- The fixed core of a small outer-rotor motor: it holds the bearings and the wound stator, and stops the rotor at the end of its travel.
- Datum: motor axis, z from the bell's outer face toward the housing.
- Bearings: two of 6 × 10 × 3 mm, at z 3.4 to 6.4 and 12.8 to 15.8.
- Stator: bore 12 mm with a flat 5.8 mm from the axis, z 4.4 to 8.6; coils reach z 9.65 at radii of 7.6 to 10.3 mm.
- The rotating bell is 27 mm across and ends at z 9.0.
- Housing: seat at z 12.8, bore 16 mm, three M1.6 screws on a 9.8 mm radius at 90°, 210° and 330°, reaching back to z 10.3.
- Three leads with a 3.7 × 1.2 mm plug pass at 10.1 mm radius, 63°.
- Stop finger on the shaft: 2.3 mm wide, reach 7.9 mm, z 16.2 to 17.7, swinging 160° each way from +y.
- Load: 1 N·m at the finger.
- Needed: 15,000 a year.

Both bearing seats must share one axis, so they are turned in one chucking, from 6061-T6. They are bored to 9.99 mm for a light press, with a 9 mm land between them. The tube round the first is about 1.0 mm thick, and 0.8 mm at the flat that keys the stator; the spigot round the second is 3.0 mm thick.

A rim as wide as the bell starts at z 9.2, 0.2 mm from it. Behind the rim the web is recessed to z 10.2, which clears the coils by 0.55 mm. Between three ribs that hold the M1.6 threads, pockets go down to a 0.8 mm skin to save mass.

The stop is a dog left standing on the spigot, 1.9 mm high. Its flanks are cut to lie flat against the finger at both ends of the swing. At 1 N·m it takes about 150 N, 1.15 mm above its root: 173 N·mm. The push leans 20° outward, so it bends the root both sideways and outward. At the outer corner away from the finger that makes about 150 MPa (173 × cos 20° / 1.62 mm³ + 173 × sin 20° / 1.25 mm³), against a yield of at least 240 MPa. A slot of 4.4 × 2.2 mm passes the leads and their plug.

The model, in CadQuery:

```python
"""Stator base."""

import math
import cadquery as cq

SWING = 160  # of the stop finger, each way
M16 = 1.6
BETWEEN = (90, 210, 330)  # motor screws
MOTOR_D = 27
MOTOR_R = MOTOR_D / 2
BREAK = 0.15
BASE_Z, SEAT_Z = 9.2, 12.8  # start of the rim, and the housing's seat
PLAY, LEAD_IN = 0.04, 0.3  # play of the spigots, and the chamfer of the seats
STATOR_BORE = 12
STATOR_FLAT = 5.8  # lines the laminations up, and keys the stator on its tube
LAM_T = 0.35
LAMS = 12
STACK_Z = 4.4
STACK_TOP = STACK_Z + LAMS * LAM_T
BEARING_D = 10
BEARING_W = 3
TUBE_Z, LAND_D, STEP_D, SEAT_D = 3.4, 9, 13, BEARING_D - 0.01  # bearing tube of the stator base
SPIGOT_D = 16
SPIGOT_Z = 15.8
BEARING_Z = (TUBE_Z, SPIGOT_Z - BEARING_W)  # the shaft's collar bears straight on the first
WASHER_T = 0.4
BASE_RIM_R, BASE_WEB_Z, BASE_SKIN_Z, BASE_HUB_R, BASE_RIB = 12.7, 10.2, 12, STEP_D / 2, 3.6
MOTOR_PCR = 9.8
LEAD_W, LEAD_D, LEAD_R, LEAD_ANGLE = 4.4, 2.2, 10.1, 63  # slot that passes the motor's leads with their plug
STOP_T = 1.5
FINGER_W = 2.3
STOP_Z = SPIGOT_Z + WASHER_T
CLIP_Z = STOP_Z + STOP_T
DOG_R, DOG_HALF = 6.5, 180 - SWING
CORNER_R = 1.6


def polar(r, angle):
    return r * math.cos(math.radians(angle)), r * math.sin(math.radians(angle))


def circle_of(r, angles):
    return [polar(r, a) for a in angles]


def beyond(r):
    """What a flat takes away."""
    return (
        cq.Workplane("XY")
        .box(MOTOR_D, MOTOR_R, STACK_TOP, centered=(True, False, False))
        .translate((0, -r - MOTOR_R, 0))
    )


def base_pockets():
    ribs = [cq.Location((*polar(MOTOR_R / 2, a), 0), (0, 0, 1), a) for a in BETWEEN]
    sketch = (
        cq.Sketch()
        .push([cq.Location((0, 0, 0), (0, 0, 1), BETWEEN[0])])  # the circles start within a rib
        .circle(BASE_RIM_R)
        .circle(BASE_HUB_R, mode="s")
        .reset()
        .push(ribs)
        .rect(MOTOR_R, BASE_RIB, mode="s")
        .reset()
        .vertices()
        .fillet(CORNER_R + 0.5)
        .reset()
    )
    return (
        cq.Workplane("XY", origin=(0, 0, BASE_WEB_Z))
        .placeSketch(sketch)
        .extrude(BASE_SKIN_Z - BASE_WEB_Z)
    )


def lead_slot():
    return (
        cq.Workplane("XY")
        .pushPoints([polar(LEAD_R, LEAD_ANGLE)])
        .slot2D(LEAD_W, LEAD_D, LEAD_ANGLE + 90)
        .extrude(SEAT_Z)
    )


def dog_wedge():
    """Its flanks lie where those of the finger do at the ends of the travel."""
    apex = (0, -FINGER_W / 2 / math.sin(math.radians(DOG_HALF)), SPIGOT_Z)
    return (
        cq.Workplane("XY", origin=apex)
        .polyline([(0, 0), *circle_of(SPIGOT_D / 2, (270 - DOG_HALF, 270 + DOG_HALF))])
        .close()
        .extrude(CLIP_Z - SPIGOT_Z)
    )


tube, spigot, seat = (STATOR_BORE - PLAY) / 2, (SPIGOT_D - PLAY) / 2, SEAT_D / 2
base = (
    cq.Workplane("YZ")  # the seam of the revolved faces lies at a rib too
    .polyline([
        (seat + LEAD_IN, TUBE_Z), (tube - LEAD_IN, TUBE_Z), (tube, TUBE_Z + LEAD_IN), (tube, STACK_TOP), (STEP_D / 2, STACK_TOP),
        (STEP_D / 2, BASE_WEB_Z), (BASE_RIM_R, BASE_WEB_Z), (BASE_RIM_R, BASE_Z), (MOTOR_R - BREAK, BASE_Z),
        (MOTOR_R, BASE_Z + BREAK), (MOTOR_R, SEAT_Z), (spigot, SEAT_Z), (spigot, SPIGOT_Z),
        (seat + LEAD_IN, SPIGOT_Z), (seat, SPIGOT_Z - LEAD_IN), (seat, BEARING_Z[1]), (LAND_D / 2, BEARING_Z[1]),
        (LAND_D / 2, BEARING_Z[0] + BEARING_W), (seat, BEARING_Z[0] + BEARING_W), (seat, TUBE_Z + LEAD_IN),
    ])
    .close()
    .revolve(360, (0, 0, 0), (0, 1, 0))
)
dog = (
    cq.Workplane("XY", origin=(0, 0, SPIGOT_Z))
    .circle(spigot)
    .circle(DOG_R)
    .extrude(CLIP_Z - SPIGOT_Z)
    .intersect(dog_wedge())
)
screws = cq.Workplane("XY").pushPoints(circle_of(MOTOR_PCR, BETWEEN)).circle(M16 / 2).extrude(CLIP_Z)
base = (
    base.union(dog)
    .cut(beyond(STATOR_FLAT - PLAY / 2))
    .cut(base_pockets())
    .cut(lead_slot())
    .cut(screws)
)

result = base
```
